Design the dry box of a small underwater lamp; eight are built a year.

- It houses an LED module 24.5 mm square and 13.2 mm high, on a soft heat pad that is 0.8 mm thick when fitted.
- A flat clear pane closes the front. Eight M4 bolts press it on, at the corners and mid-sides of a square, 21 mm from the centre lines. They reach 15 mm past the pane's inner face.
- The lead enters through a brass gland in the middle of the back: M12 x 1.5, 6 mm of thread, 14 mm across flats. The gland also carries the module's 6 W into the water, so the pad must touch it.
- Water at 12 m, 0.118 MPa, must stay out.
- A frame post stands 28 mm to one side of the lamp's axis.

I mill the box from ABS: at this number a mould makes no sense, and ABS taps cleanly. It is 52 mm square, which leaves 2 mm beside the post, and 20 mm deep. The room is 25 mm square and 14 mm deep, exactly pad plus module. The 6 mm floor gives the gland its full thread and brings the gland's end level with the pad.

An O-ring groove runs round the room in the front face, 2.7 mm wide and 1.5 mm deep, so a 2 mm cord is squeezed by a quarter. About 1.9 mm of land is left on each side of it, toward the room and toward the bolts.

The M4 threads are 16.5 mm deep, more than the bolts' reach. Their 3.3 mm core holes run on through the back. They lie outside the seal, so water in them does no harm.

The part in OpenSCAD (millimetres):

```openscad
// Lamp body.

$fn = 96;

LAMP = 52;
LAMP_PITCH = 21;
LAMP_ROOM = 25;
LAMP_BODY = 20;
BOX_R = 5;
BOX_FLOOR = 6;
BOX_TAP = 16.5;
BOX_SEAL_W = 2.7;
BOX_SEAL_DEEP = 1.5;
BOX_LAND = 6.5;
eps = 0.01;

function square_of_bolts(pitch) =
    [for (j = [1, 0, -1], i = [-1, 0, 1]) if (i != 0 || j != 0) [i * pitch, j * pitch]];

module rounded_square(size, r) {
    offset(r = r) square(size - 2 * r, center = true);
}

// Holes from each place at height z down its z axis.
module drilled(places, z, d, depth) {
    for (p = places)
        translate([p[0], p[1], z - depth]) cylinder(d = d, h = depth + eps);
}

// The seal's path, grown by grow on each side.
module seal_path(room, grow) {
    rounded_square(room + BOX_LAND + 2 * grow, 7 + grow);
}

// A block with its room, the O-ring's groove round it and the gland's thread, M12 x 1.5.
module box_body(size, room, depth, floor) {
    difference() {
        linear_extrude(depth) rounded_square(size, BOX_R);
        translate([0, 0, -eps]) cylinder(d = 12, h = floor + 2 * eps);
        translate([0, 0, floor])
            linear_extrude(depth - floor + eps) rounded_square(room, 4);
        translate([0, 0, depth - BOX_SEAL_DEEP])
            linear_extrude(BOX_SEAL_DEEP + eps)
                difference() {
                    seal_path(room, BOX_SEAL_W / 2);
                    seal_path(room, -BOX_SEAL_W / 2);
                }
    }
}

bolts = square_of_bolts(LAMP_PITCH);

difference() {
    box_body(LAMP, LAMP_ROOM, LAMP_BODY, BOX_FLOOR);
    drilled(bolts, LAMP_BODY, 4, BOX_TAP);
    drilled(bolts, LAMP_BODY, 3.3, LAMP_BODY + eps);
}
```
